A patrol robot charges by backing against two sprung pins, and this piece holds its two live pads away from the steel wall behind. Take the centre of its back as datum. The pads are nickel-plated copper, 56 × 30 × 4 mm, centred 42 mm to each side, with their front faces 24 mm from the back; each has two M4 threads, 19 mm either side of its own centre. A 5 mm lead is soldered behind each pad and goes through the wall directly behind it. The wall has two 3.9 mm screw holes, 12 mm above and below the datum, and a foam gasket 2 mm thick when squeezed lies between. All this sits in a body opening of 170 × 56 mm, open to rain. It carries 48 V and up to 15 A; make 200 a year.

The job is insulation in the wet, so I choose acetal: it takes up little water and machines cleanly. At 200 a year it is routed from plate, and every hole opens to the back, so one set-up is enough.

The block is 150 × 44 × 20 mm, which puts the pads' faces at 24 mm and leaves 10 mm at the ends and 6 mm above and below in the opening. The pads lie 28 mm apart.

Each pad is held from behind by two M4 screws. Their heads sit in 10 mm counterbores, 12 mm deep, so no live screw head comes near the wall, and 8 mm of acetal remains to clamp on. A 14 mm bore behind each pad gives room for the soldered lead.

Two 2.8 mm pilot holes, 15 mm deep, take thread-forming screws from inside the wall. They stop 5 mm short of the front, so no water gets in along these screws.

CAD program (build123d, mm):

```python
"""Contact block."""

from build123d import *

SIDES = (-1, 1)
CLEAR = {3: 3.4, 4: 4.5, 5: 5.5, 6: 6.6, 8: 9, 10: 11}  # clearance holes, ISO 273 medium
TAPPING_PILOT = 2.8
CONTACT_Y = 42
BLOCK_SIZE = (150, 44, 20)
PAD_SCREW = 19
PAD_SCREWS, PAD_SEAT = [(sy * CONTACT_Y + s * PAD_SCREW, 0) for sy in SIDES for s in SIDES], 8
BLOCK_SCREWS, BLOCK_PILOT_DEPTH, LEAD_BORE, PAD_COUNTERBORE = [(0, -12), (0, 12)], 15, 14, 10

length, width, height = BLOCK_SIZE
with BuildPart() as block:
    with BuildSketch():
        RectangleRounded(length, width, 6)
    extrude(amount=height)
    with GridLocations(2 * CONTACT_Y, 0, 2, 1):
        Hole(LEAD_BORE / 2)
    with Locations(*PAD_SCREWS):
        Hole(CLEAR[4] / 2)
        Hole(PAD_COUNTERBORE / 2, height - PAD_SEAT)
    with Locations(*BLOCK_SCREWS):
        Hole(TAPPING_PILOT / 2, BLOCK_PILOT_DEPTH)

result = block.part
```
